The lift slide carries a robot arm up and down a closed column.

z = 0 is the top of its single guide block, y = 0 the guide's middle, and x runs down from the slide's middle.

- **Block:** 48 mm wide, four M6 threads in a 35 mm square.
- **Belt clamp:** 34 mm wide, under the slide at y = 52, M4 threads at y = 39.5 and 64.5.
- **Column front:** open to y = ±36, but a fixed strip covers y = ±23.
- **Arm housing:** back face at z = 71, with its lid from x = -35 to 35. M5 screws at x = -25 and -9, y = ±29.5; 5 mm locating holes at x = 25, y = ±29.5; cable hole at x = 9, y = -29.5, for a 5 mm cable.
- **Energy chain:** bracket face at y = -34.5, M4 screws at x = 13 and 27, z = 43.5.

The arm is lifted on by one person, who then starts its screws. If the fingers catch under a bench, the lift pushes up with 188 N and 109 N m act at the housing. 60 a year.

The arm has to be held through the column's front although a strip covers its middle. So two 10 mm walls pass the strip, one on each side, with 1.5 mm of air to the strip and to the column. They rise from an 8 mm plate that lies on the guide block and reaches out to the belt clamp.

It is milled from one block of 6061; at 60 a year a casting pattern would not pay.

At the walls' root the load is 109 + 188 x 0.063 = 121 N m. Two walls, 10 x 70 mm, have 16,300 mm³, so the stress is about 7 MPa.

Two dowels stand 6 mm out of the walls' ends. They could bear the arm's weight while its screws are started, but not its tilt: stretched out, its 8 kg or so pull forward with about 25 N m, which would put some 1,000 MPa on two 5 mm pins and bend them. So the arm also lies on a height-adjustable stand, 400 mm in front of the walls, until its upper M5 screws are tight. The stand bears 25 / 0.4 = 62 N of the arm's 78 N, and the dowels only the other 16 N. One person sets the stand's height, lays the arm on it, pushes it onto the dowels and then has both hands free for the screws.

The cable runs through one wall in a 7 mm bore at x = 5. At x = 9, in line with the housing's cable hole, the chain's thread at x = 13 would break 1.5 mm into the bore, and its screw could chafe the cable. At x = 5 there are 2.5 mm of metal between bore and thread. The housing's designer is asked to move the cable hole 4 mm up too, to x = 5, so that the two meet. This must be settled before either part is made: with the hole left at x = 9 the two are 4 mm out of line, and the 5 mm cable does not pass.

The part in build123d (millimetres):

```python
"""Lift slide."""

from build123d import *

SHEET = 1.5
SEAT_T = 8
GUIDE_Z = 21
CARRIAGE_L = 226
CARRIAGE_W = 228
GUIDE_U = 40
RAIL_GUIDE = 1640
LIFT_GUIDE = 1020
BLOCK_H = 40
BLOCK_HOLES = 35
BELT_V = 52
CHAIN = (26, 15)
CHAIN_R = 38
CHAIN_TAB = (33, 3)
CHAIN_HOLES = (-25, -11)
COLUMN_W = 116
STRIP_W = 46
SLIDE_WALL = 10
SLIDE_GAP, STAND_OFF = 1.5, 3
SEAT_X, SLIDE_Y = SEAT_T - COLUMN_W / 2, STRIP_W / 2 + SLIDE_GAP + SLIDE_WALL / 2
SLIDE_H = COLUMN_W / 2 + STAND_OFF - SEAT_X - BLOCK_H
LID_T = 3
HOUSING_H = 67
SLIDE_L = HOUSING_H + LID_T
PRESS = 0.03
DOWEL = (5, 16)
DOWEL_SEAT = 10
Y = Vector(0, 1, 0)
Z = Vector(0, 0, 1)
CUT = Mode.SUBTRACT
SIDES = (-1, 1)
COARSE = {3: 0.5, 4: 0.7, 5: 0.8, 6: 1, 8: 1.25}
CORE, CLEAR = {3: 2.5, 4: 3.3, 5: 4.2, 6: 5, 8: 6.8}, {3: 3.4, 4: 4.5, 5: 5.5, 6: 6.6}


def about(size, middle=0):
    return middle - size / 2, middle + size / 2


def block(x, y, z, r=0, mode=Mode.ADD):
    """A box between the limits x, y and z; r rounds its upright edges."""
    with BuildSketch(Plane.XY.offset(z[0])) as plan:
        with Locations((sum(x) / 2, sum(y) / 2)):
            RectangleRounded(x[1] - x[0], y[1] - y[0], r) if r else Rectangle(x[1] - x[0], y[1] - y[0])
    extrude(plan.sketch, z[1] - z[0], mode=mode)


def holes(places, along, d, depth, **kind):
    return [dict(at=tuple(at), along=tuple(along), d=d, depth=depth, **kind) for at in places]


def passing(places, along, m, depth, **kind):
    return holes(places, along, CLEAR[m], depth + 3, **kind)


def tapped(places, along, m, length):
    return holes(places, along, CORE[m], length + 3 * COARSE[m] + 0.3 * CORE[m], tap=m, tap_depth=length)


def drill(table):
    """Cuts a table of holes; depth reaches to the drill's point, threads are plain."""
    tools = []
    for h in table:
        r = h.get("ream", h["d"]) / 2
        wall = [(r, h["depth"] - 0.6 * r), (0, h["depth"])]
        if "tap" in h:
            mouth = [(h["tap"] / 2, 0), (h["tap"] / 2, h["tap_depth"]), (r, h["tap_depth"])]
        elif "countersink" in h:
            mouth = [(h["countersink"] / 2, 0), (r, h["countersink"] / 2 - r)]
        elif "counterbore" in h:
            mouth = [(h["counterbore"][0] / 2, 0), (h["counterbore"][0] / 2, h["counterbore"][1]), (r, h["counterbore"][1])]
        else:
            mouth = [(r, 0)]
        half = Face(Wire.make_polygon([(a, 0, b) for a, b in [(0, 0), *mouth, *wall]]))
        tools.append(Solid.revolve(half, 360, Axis.Z).moved(Location(Plane(h["at"], z_dir=h["along"]))))
    add(tools, mode=CUT)


def square(a, b, x=0, y=0):
    return [(x + i * a / 2, y + j * b / 2) for i in SIDES for j in SIDES]


CHAIN_U = {"Rail": GUIDE_U + (RAIL_GUIDE + CARRIAGE_L) / 2 + 3, "Lift": GUIDE_U + (LIFT_GUIDE + SLIDE_L) / 2 + 3}
CHAIN_V = {"Rail": (CARRIAGE_W + CHAIN[0]) / 2, "Lift": -SLIDE_Y - (SLIDE_WALL + CHAIN[0]) / 2}
CHAIN_W = {"Rail": SHEET - GUIDE_Z, "Lift": 0}


def chain_end_screws(kind):
    """Through the moving end's bracket into the slider's side."""
    side = Y if CHAIN_V[kind] < 0 else -Y
    return passing([Vector(u, 0, CHAIN[1] / 2 + 2 * CHAIN_R) + side * (CHAIN[0] / 2 - CHAIN_TAB[1]) for u in CHAIN_HOLES], side, 4, CHAIN_TAB[1])


def chain_end_threads(kind, guide, wall):
    table, end = chain_end_screws(kind), Vector(CHAIN_U[kind] - GUIDE_U - guide / 2, CHAIN_V[kind], CHAIN_W[kind] - BLOCK_H)
    side = Vector(table[0]["along"])
    return tapped([end + h["at"] + side * CHAIN_TAB[1] for h in table], side, 4, wall + 2)


CLAMP_AT = [(0, BELT_V + s * 12.5) for s in SIDES]


def slider_holes(blocks):
    """The screws into guide blocks and belt clamp, from the top of a plate that lies on the blocks."""
    return (passing([(u, v, SEAT_T) for b in blocks for u, v in square(BLOCK_HOLES, BLOCK_HOLES, b)], -Z, 6, SEAT_T),
            passing([(u, v, SEAT_T) for u, v in CLAMP_AT], -Z, 4, SEAT_T))


HOUSING_BOLTS, CABLE_AT = [(s * SLIDE_Y, z) for s in SIDES for z in (44, 60)], (-SLIDE_Y, 30)  # the cable clears the chain's upper thread
SLIDE_THREADS = tapped([(SLIDE_L / 2 - z, y, SLIDE_H) for y, z in HOUSING_BOLTS], -Z, 5, 13)
SLIDE_CABLE = holes([(SLIDE_L / 2 - CABLE_AT[1], CABLE_AT[0], SLIDE_H)], -Z, 7, SLIDE_H + 3)
HOUSING_PINS = [(s * SLIDE_Y, 10) for s in SIDES]
SLIDE_PINS = holes([(SLIDE_L / 2 - z, y, SLIDE_H) for y, z in HOUSING_PINS], -Z, DOWEL[0] - 0.2, DOWEL_SEAT + 3, ream=DOWEL[0] - PRESS)
SLIDE_CHAIN_HOLES = chain_end_threads("Lift", LIFT_GUIDE, SLIDE_WALL)

with BuildPart() as part:
    block(about(SLIDE_L), (-SLIDE_Y - SLIDE_WALL / 2, BELT_V + 17), (0, SEAT_T))
    for s in SIDES:
        block(about(SLIDE_L), about(SLIDE_WALL, s * SLIDE_Y), (0, SLIDE_H))
    drill(sum(slider_holes([0]), SLIDE_THREADS + SLIDE_CABLE + SLIDE_PINS + SLIDE_CHAIN_HOLES))

result = part.part
```
